Two hydraulic cylinders tilt a forklift's forks, and each rod eye needs a pin. Measure along the pin from the outer face of the outer lug.

- Outer lug: 0 to 20, bore 30.0.
- Rod eye: 20.5 to 83.5, bore 30.1.
- Inner lug: 84 to 99, bore 30.0.

The cylinder has a 50 mm bore and can see 155 bar, so the pin takes 30.4 kN across its axis when it pushes and 19.5 kN when it pulls. The eye swings only a few degrees. The pin goes in from the outer end, where there is room to draw it; there is room for a hand beyond the inner lug. A fitter must be able to take it out with hand tools to change a cylinder. Light grease, indoors, some dust. 600 a year.

With a wide eye between two lugs, bending governs. Spread over the 63 mm eye and carried at the lugs' middles, 81.5 apart, 30.4 kN gives 380 Nm. On a 30 mm pin that is 144 MPa, while the shear is only 22 MPa. C45 bar carries this without heat treatment; a 25 mm pin would see about 250 MPa.

The pin is turned in one piece to 29.96, so it slides into the 30.0 bores by hand. A head of 38 x 4 stops it at the outer lug. At the other end a groove, 28.6 in diameter and 1.6 wide, takes a standard circlip, with 4 mm of land beyond it.

Head to groove measures 100.2 over lugs of 99. The 1.2 mm of float means that the circlip is never clamped. A 1 mm chamfer leads the pin in, and the steel is blackened.

The part in FreeCAD (millimetres):

```python
"""Rod pin. The underside of its head, which meets the outer lug, is z = 0; the pin runs down from there, so the brief's distances lie along -z."""

import FreeCAD as App
import Part
from FreeCAD import Vector

TILT_RAM_Y = 180
PIN_D = 30
RIB_Y = 212
RIB_T = 20
ROD_LUG_T = 15
PIN_FLOAT = 0.6
TILT_LUG_Y = 2 * TILT_RAM_Y - RIB_Y
CLIP = {16: (15.2, 1.1), 20: (19, 1.3), 30: (28.6, 1.6), 35: (33, 1.6), 40: (37.5, 1.85)}  # DIN 471 grooves: diameter, width


def spun(profile):
    """Revolves (diameter, z) points about the z axis."""
    points = [Vector(d / 2, 0, z) for d, z in profile]
    face = Part.Face(Part.makePolygon(points + points[:1]))
    return face.revolve(Vector(0, 0, 0), Vector(0, 0, 1), 360)


def clip_end(shaft, d, z, beyond, lead):
    """The lower end of a pin's profile: a circlip's groove below z, and the land beyond it."""
    groove, width = CLIP[shaft]
    end = z - width - beyond
    return [(d, z), (groove, z), (groove, z - width), (d, z - width), (d, end + lead), (d - 2 * lead, end)]


ROD_PIN_GRIP = RIB_Y + RIB_T - TILT_LUG_Y + ROD_LUG_T + 2 * PIN_FLOAT
grip = ROD_PIN_GRIP

d = PIN_D - 0.04
tip = clip_end(PIN_D, d, -grip, 4, 1)
result = spun([(0, 4), (38 - 2 * 0.8, 4), (38, 4 - 0.8), (38, 0), (d, 0), *tip, (0, tip[-1][1])])
Part.show(result)
```
